Lower half of a pool robot's dry motor box, 4 m under chlorinated water. 8,000 yearly.

x from midplane, y from mid-axles, z from 96 below the axles.

- **Cover:** flat at z = 78; 4.2 x 16 screws at x = 0, ±52, ±104 on y = 61 and 165, and at (±132, 120); 3.53 mm sealing cord.
- **Two gear motors:** 36 diameter, 97 long, axis y = 94, z = 52, faces at x = ±112.4. Each hangs on a 38 mm steel flange, 6 thick, with a flat 16 below the axis. A rubber gasket, 31 across and 2 thick, beds the flange on the wall. A 20 mm land with a 20 x 1.5 O-ring passes the wall to a 27 mm nut at x = ±124. Torque 2 N m.
- **Board:** underside z = 37, holes at x = -95, -8, 79, y = 133.
- **Desiccant pouch:** 10 x 30 x 50.
- **Supports:** recessed posts at (±133, 70) and (±133, 146), z = 60, recesses 8.9 wide and 2.5 deep, 4.2 x 16 screws from below.
- **Room:** x ±144, y 50 to 171, rear corners R25, z from 23.7.

At 4 m the water presses with 0.04 N/mm². PP-GF30 hardly swells, resists chlorine and moulds with all seats in place. The box is 80 mm wide inside with 3.2 mm walls, so its floor, if the walls hold its edges stiffly, sees 0.04 x 80² / (2 x 3.2²) = 12.5 N/mm².

The rim carries a groove 4.5 wide and 2.8 deep, which squeezes the cord by 21 %. Its corners turn on an inside radius of 10.75, for a 3.53 cord needs three times its thickness, 10.6, or it can lift there and leak; a groove that followed the room's R3 corners with its middle line 4 outside them would give only 4.75. The middle line runs 5.7 outside the room's edge, which keeps a lip of 1.6 at the corners. The twelve screw holes lie outside the groove, the nearest behind 2 mm of wall, so none opens into the dry room.

Round each motor outlet the wall is 1.1 mm thicker. The O-ring's seat is 22.3 mm, a 23 % squeeze, and opens outward with a 20 degree lead-in, so the ring goes in from outside without being cut. A key under the flange's flat takes the motor's torque, and a cradle rib carries its can.

Three posts hold the board, two ribs pocket the desiccant, and four feet under the flange stand on the supports. Side pins in the mould form the outlets.

CAD program (CadQuery, mm):

```python
"""Motor housing."""

import math
import cadquery as cq

DRAFT, LEAST = 1, 0.6  # usual draft, and that of deep walls and bores
RUN = 0.2
PILOT = 3.5
BOSS = 8.6
AXLE_Z = 96
TRACK_PITCH = 15.875
STRAIGHT_PITCHES = 16
AXLE_Y = TRACK_PITCH * STRAIGHT_PITCHES / 2
PINION_Y, PINION_Z = AXLE_Y - 33, AXLE_Z - 44  # the motors' axis, 55 from the rear axle
BLOCK_X, BLOCK_Y, BLOCK_HALF, BLOCK_CORNER = 120.3, 113, 40, 3  # inside, at the rim
BLOCK_FLOOR, BLOCK_RIM, BLOCK_WALL = 24, 78, 3.2
GROOVE_AT = 5.7  # the groove's middle line, outside the room's edge
GROOVE_W = 4.5
GROOVE_R = 10.75  # inside radius of its corners, over three times the cord's thickness
GROOVE_DEEP = 2.8
BLOCK_SCREWS = [(x, BLOCK_Y + s * 52) for x in (-104, -52, 0, 52, 104) for s in (-1, 1)] + [(s * 132, 120) for s in (-1, 1)]
BLOCK_FEET, BLOCK_FOOT_Z = [(s * 133, y) for s in (-1, 1) for y in (70, 146)], 60
MOTOR_X = 112.4
MOTOR_D = 36
RING_D = 20
RING_SEAT_D = 22.3
RING_SEAT_X = 121.7
RING_LEAD = 1
OUTLET_T = 6
OUTLET_FLAT = 16
NUT_X = 124
NUT_AF = 27
CRADLE_X = 40
BOARD_X = -8
BOARD_Y = 133
BOARD_Z = 37
BOARD_HOLES = [(BOARD_X + x, BOARD_Y) for x in (-87, 0, 87)]


def tan(degrees):
    return math.tan(math.radians(degrees))


def prism(x0, x1, y0, y1, start, end, draft=DRAFT, r=0):
    """A block with corner radius r at z = start, narrowing toward z = end by draft."""
    run = abs(end - start) * tan(draft)
    near = cq.Sketch().rect(x1 - x0, y1 - y0)
    far = cq.Sketch().rect(x1 - x0 - 2 * run, y1 - y0 - 2 * run)
    if r:
        near = near.vertices().fillet(r)
        far = far.vertices().fillet(r - run)
    return (
        cq.Workplane("XY", origin=((x0 + x1) / 2, (y0 + y1) / 2, start))
        .placeSketch(near, far.moved(cq.Location(cq.Vector(0, 0, end - start))))
        .loft(ruled=True)
    )


def rods(points, d, start, end):
    """Upright rods of diameter d at z = start, narrowing toward z = end."""
    height = abs(end - start)
    rod = cq.Solid.makeCone(
        d / 2, d / 2 - height * tan(LEAST), height, cq.Vector(0, 0, start), cq.Vector(0, 0, math.copysign(1, end - start))
    )
    return cq.Workplane("XY").pushPoints(points).eachpoint(rod)


def block_plan(grow, start, end, draft=LEAST, corner=BLOCK_CORNER):
    x, y = BLOCK_X + grow, BLOCK_HALF + grow
    return prism(-x, x, BLOCK_Y - y, BLOCK_Y + y, start, end, draft, corner + grow)


def block_flange(start, end):
    return prism(-138, 138, BLOCK_Y - 57, BLOCK_Y + 57, start, end, r=16)


def motor_ribs(s):
    """A key under the outlet's flat takes a gear motor's torque, and a cradle the weight of its can."""
    floor, front, x = BLOCK_FLOOR + BLOCK_WALL - 1, BLOCK_Y - BLOCK_HALF - 1, s * (MOTOR_X + OUTLET_T / 2)
    key = prism(x - 1.5, x + 1.5, front, PINION_Y + 14, floor, PINION_Z - OUTLET_FLAT - 0.1, LEAST)
    cradle = prism(s * CRADLE_X - 1.2, s * CRADLE_X + 1.2, front, PINION_Y + 17, floor, PINION_Z - 10, LEAST)
    can = cq.Workplane("YZ", origin=(0, PINION_Y, PINION_Z)).circle((MOTOR_D + 0.1) / 2).extrude(60, both=True)
    return key, cradle.cut(can)


def outlet_seat():
    """The hole for an outlet's land, the seat of its O-ring with its lead-in, and the face for its nut."""
    hole, seat, face = (RING_D + RUN) / 2, RING_SEAT_D / 2, (NUT_AF + 8) / 2
    return (
        cq.Workplane("XY", origin=(0, PINION_Y, PINION_Z))
        .polyline([
            (MOTOR_X + OUTLET_T, 0),
            (MOTOR_X + OUTLET_T, hole),
            (RING_SEAT_X, hole),
            (RING_SEAT_X, seat),
            (NUT_X - RING_LEAD, seat),
            (NUT_X, seat + RING_LEAD * tan(20)),
            (NUT_X, face),
            (NUT_X + 2, face),
            (NUT_X + 2, 0),
        ])
        .close()
        .revolve(360, (0, 0, 0), (1, 0, 0))
    )


floor, rim = BLOCK_FLOOR + BLOCK_WALL, BLOCK_RIM
housing = (
    block_plan(BLOCK_WALL, rim, BLOCK_FLOOR)
    .union(block_flange(rim, rim - 3.2))
    .union(block_plan(GROOVE_AT + GROOVE_W / 2 + 1.2, rim - 1, rim - GROOVE_DEEP - 2.2))
    .union(rods(BLOCK_SCREWS, BOSS, rim - 1, rim - 14))
    .union(rods(BLOCK_FEET, BOSS + 0.3, rim - 1, BLOCK_FOOT_Z))
)

pad = (
    cq.Workplane("YZ")
    .polyline([
        (PINION_Y - 18.6, PINION_Z - 18.6),
        (PINION_Y + 18.6, PINION_Z - 18.6),
        (PINION_Y + 19.2, rim - 2),
        (PINION_Y - 19.2, rim - 2),
    ])
    .close()
    .extrude(300, both=True)
    .edges("|X")
    .edges("<Z")
    .fillet(18)
)
housing = housing.union(block_plan(BLOCK_WALL + 1.1, rim, BLOCK_FLOOR).intersect(pad))  # thicker round the outlets

corner = GROOVE_R - (GROOVE_AT - GROOVE_W / 2)  # block_plan adds its grow to this, so both walls of the groove turn about one centre
groove = block_plan(GROOVE_AT + GROOVE_W / 2, rim + 1, rim - GROOVE_DEEP, DRAFT, corner).cut(
    block_plan(GROOVE_AT - GROOVE_W / 2, rim - 4, rim + 2, DRAFT, corner)
)
housing = housing.cut(block_plan(0, rim + 0.01, floor)).cut(groove)

housing = (
    housing.union(rods(BOARD_HOLES, 6.4, floor - 1, BOARD_Z))
    # pocket for the desiccant
    .union(prism(106.8, 109.2, 119.4, BLOCK_Y + BLOCK_HALF + 1, floor - 1, floor + 16, LEAST))
    .union(prism(108, BLOCK_X + 1, 119.4, 121.8, floor - 1, floor + 16, LEAST))
)
for s in (1, -1):
    for rib in motor_ribs(s):
        housing = housing.union(rib)

seat = outlet_seat()
result = (
    housing.cut(rods(BOARD_HOLES, 2.4, BOARD_Z + 1, floor))
    .cut(rods(BLOCK_SCREWS, PILOT, rim + 1, rim - 15))
    .cut(rods(BLOCK_FEET, PILOT, BLOCK_FOOT_Z - 1, rim - 2.5))
    .cut(seat)
    .cut(seat.mirror("YZ"))
)
```
